A buoy is hauled down by a 3.8 mm rope into a latch on its winch. Design the pin that the latch catches. Datum: the latch plate's top, on the vertical axis.

Latch: a 31 mm bore up to z = 67, then a bell mouth that flares with an 80 mm radius. Two steel pawls, z = 50.3 to 58.3, close to a 20 mm gap and open to 34 mm. An inductive switch looks in at z = 42, its face 16 mm off the axis.

Above: a link with a 24.6 mm slot holds the pin by a 10 mm bolt at z = 158, and swings 33° either way. Its ears sweep 24.4 mm round the bolt. The rope comes up the axis and ends in a spliced eye on that bolt, round a thimble 21 mm across and 8 mm wide.

Rope pull is 490 N; in a rare lift the pin holds 4.3 kN. Sea water, with a zinc anode bonded through the link. Five a year.

The pin must thread itself into the bore, be caught, and sit still. Turned 304 gives the switch steel to see.

Its rounded head is 30 mm across, 0.5 mm clear all round in the bore. Behind it an 18 mm waist lets the pawls close, and they overlap the head by 5 mm on each side. A cone of 30° from the axis rests where the bell has that same slope, at about 52 mm diameter; this centres the pin and stops it with the head 2.3 mm below the pawls.

A 9 mm bore passes the rope even where the splice doubles it, and its lower mouth is rounded. At the top a 10 mm slot takes the thimble, and flats leave a 24 mm tongue for the link.

At 4.3 kN the waist bears 4,300/191 = 23 MPa. The pin is 150 mm long, so the bore is drilled from both ends.

The part in CadQuery (millimetres):

```python
"""Docking pin, drawn from its tip, which lies 20 above the latch plate when docked. Hangs free on the toggle, the link above it, and so lies in line with the rope, which runs up its bore to an eye splice round a thimble on the toggle's bolt."""

import math
import cadquery as cq

THICK = 6
FOAM_T = 50
BUSH_FLANGE = 5
RAIL_Z = 2712                           # docked, with the rope wound in
YOKE_Z = -813
SHELF_Z = 1300
MAIN_SHEETS = 5
TOP_SHEETS = 2
LATCH_Z = SHELF_Z + (MAIN_SHEETS + TOP_SHEETS) * FOAM_T + THICK   # top of the latch plate
SOCKET_H = 59
THROAT_H = 8
BELL_R = 80
PIN_Z, PIN_D, PIN_HEAD_H, PIN_NECK_D, PIN_COLLAR_D, PIN_CONE, ROPE_BORE = 20, 30, 28, 18, 55, 30, 9   # PIN_Z: its tip, above the latch plate
TOGGLE_SPAN = 46
TONGUE_W = 24
TONGUE_END = 12
STEM_DROP = 34
PIN_EYE = RAIL_Z + YOKE_Z - BUSH_FLANGE - STEM_DROP - TOGGLE_SPAN - LATCH_Z - PIN_Z


def polar(r, angle):
    return r * math.cos(math.radians(angle)), r * math.sin(math.radians(angle))


SOCKET_D = PIN_D + 1
TIP_R, SHOULDER_Z = 8, 21
CONE_SLOPE = math.tan(math.radians(PIN_CONE))
BELL_SEAT = cq.Vector(SOCKET_D / 2 + BELL_R, SOCKET_H + THROAT_H - PIN_Z) + cq.Vector(*polar(BELL_R + 0.03, 180 - PIN_CONE))
CONE_APEX = BELL_SEAT.y - BELL_SEAT.x / CONE_SLOPE
PIN_WAIST = [(PIN_NECK_D / 2, PIN_HEAD_H), *[(d / 2, CONE_APEX + d / 2 / CONE_SLOPE) for d in (PIN_NECK_D, PIN_COLLAR_D)]]
PIN_TOP, FORK_ROOT, THIMBLE_SLOT = PIN_EYE + TONGUE_END, PIN_EYE - 30, 10
PIN_SHANK = [(PIN_COLLAR_D / 2, FORK_ROOT - (PIN_COLLAR_D - PIN_D) / 2), (PIN_D / 2, FORK_ROOT), (PIN_D / 2, PIN_TOP - 3), (PIN_D / 2 - 3, PIN_TOP)]
MOUTH_R = 3
EYE_D = 10.1

# The head's shoulder is rounded with the pin's own radius
lean = math.atan2(PIN_D / 2 - TIP_R, SHOULDER_Z)
tangent = PIN_D / 2 * math.tan(lean / 2)

body = (
    cq.Workplane("XZ")
    .moveTo(TIP_R, 0)
    .lineTo(PIN_D / 2 - tangent * math.sin(lean), SHOULDER_Z - tangent * math.cos(lean))
    .tangentArcPoint((PIN_D / 2, SHOULDER_Z + tangent), relative=False)
    .lineTo(PIN_D / 2, PIN_HEAD_H)
    .polyline(PIN_WAIST + PIN_SHANK, includeCurrent=True)
    .lineTo(ROPE_BORE / 2, PIN_TOP)
    .lineTo(ROPE_BORE / 2, MOUTH_R)
    .tangentArcPoint((ROPE_BORE / 2 + MOUTH_R, 0), relative=False)
    .close()
    .revolve(360, (0, 0), (0, 1))
)

# Seen along x: the thimble's slot, and a flat on each side.
fork_cuts = (
    cq.Workplane("YZ")
    .pushPoints([(side * (TONGUE_W + THIMBLE_SLOT) / 2, PIN_TOP) for side in (-1, 0, 1)])
    .slot2D(2 * (PIN_TOP - FORK_ROOT), THIMBLE_SLOT, 90)
    .extrude(PIN_D, both=True)
)

eye = cq.Workplane("XZ").center(0, PIN_EYE).circle(EYE_D / 2).extrude(PIN_D, both=True)

result = body.cut(fork_cuts).cut(eye)
```
